- Fixed axle of the roller that tensions a crawler belt on an underwater robot.
- Datum: the outer face of the side wall; Z outward.
- Wall from Z -70 to 0, outer plate from 125 to 145. Both have slots 25 mm wide and 50 long, in which the axle slides to tension the belt. Nothing may stand proud of the outer plate.
- One M8 screw pulls it aft at Z -20, another at Z 135, each through springs.
- The roller turns on two flanged plastic bushes, 21 mm long, centred at Z 16 and 114. Their flanges, 35 mm across, face outward at Z 5.5 and 124.5.
- The bushes' bore is 25 mm; pressed in and cold, it closes by up to 0.09.
- Belt pull: 1,400 N in all, shared by the bushes. Up to 170 rpm.
- Lubricated by sea water alone.
- Make 60 a year.

With sea water as the only lubricant, the journal must not rust, so the axle is turned from stainless 316. It is 183 mm long and ends flush with the outer plate.

Between the bushes' flanges it measures 24.8 mm. That leaves 0.2 mm of play in a new bush, and 0.11 in one that is pressed in and cold. Both ends are 24.7 mm, to slide in the 25 mm slots. A collar, 34 mm across, fills the gap between wall and roller up to 0.2 mm, and gives the inner flange a metal face to run on.

The tension screws enter M8 threads tapped right across the axle, so they pull on its centre line. Between them the belt bends it with 632 N × 36 mm = 23 N m. On 24.8 mm that is 15 MPa. The cross holes lie at the supports, where there is almost no bending.

The part in CadQuery (millimetres):

```python
"""Idler axle. Z = 0 is the wall's inner face here, so the brief's datum lies at Z = 70. Two screws pull it aft in its slots through disc springs, which keep 700 N in each run of the belt as the walls shrink and creep."""

import cadquery as cq

WALL_T = 70
DRUM_Z = 77
GUARD_PLATE_Z = 195
GUARD_PLATE_T = 20
TENSION_Z = (50, 205)
BUSH_FLANGE_T = 1.5
END_FLOAT = 0.2
BUSH_PLAY = 0.1  # off the radius of a journal: pressed in and cold, its bush still has 0.11 on the diameter

GUARD_PLATE_END = GUARD_PLATE_Z + GUARD_PLATE_T
SHAFT_R = 12.5
RUN_R = SHAFT_R - BUSH_PLAY
AXLE_ENDS = (TENSION_Z[0] - 18, GUARD_PLATE_END)
AXLE_COLLAR = DRUM_Z - BUSH_FLANGE_T - END_FLOAT
IDLER_AXLE = [
    (0, AXLE_ENDS[0]),
    (SHAFT_R - 0.15, AXLE_ENDS[0]),
    (SHAFT_R - 0.15, WALL_T),
    (17, WALL_T),
    (17, AXLE_COLLAR),
    (RUN_R, AXLE_COLLAR),
    (RUN_R, GUARD_PLATE_Z - 0.5),
    (SHAFT_R - 0.15, GUARD_PLATE_Z),
    (SHAFT_R - 0.15, AXLE_ENDS[1]),
    (0, AXLE_ENDS[1]),
]

axle = (
    cq.Workplane("XZ")
    .polyline(IDLER_AXLE)
    .close()
    .revolve(360, (0, 0, 0), (0, 1, 0))
    .faces("<Z or >Z")
    .edges()
    .chamfer(1)
    .edges(cq.selectors.RadiusNthSelector(-1))  # the collar's rims
    .chamfer(0.5)
)

# M8 through, for the tension screws
IDLER_AXLE_HOLES = (
    cq.Workplane("YZ")
    .pushPoints([(0, z) for z in TENSION_Z])
    .circle(8 / 2)
    .extrude(SHAFT_R, both=True)
)

result = axle.cut(IDLER_AXLE_HOLES)
```
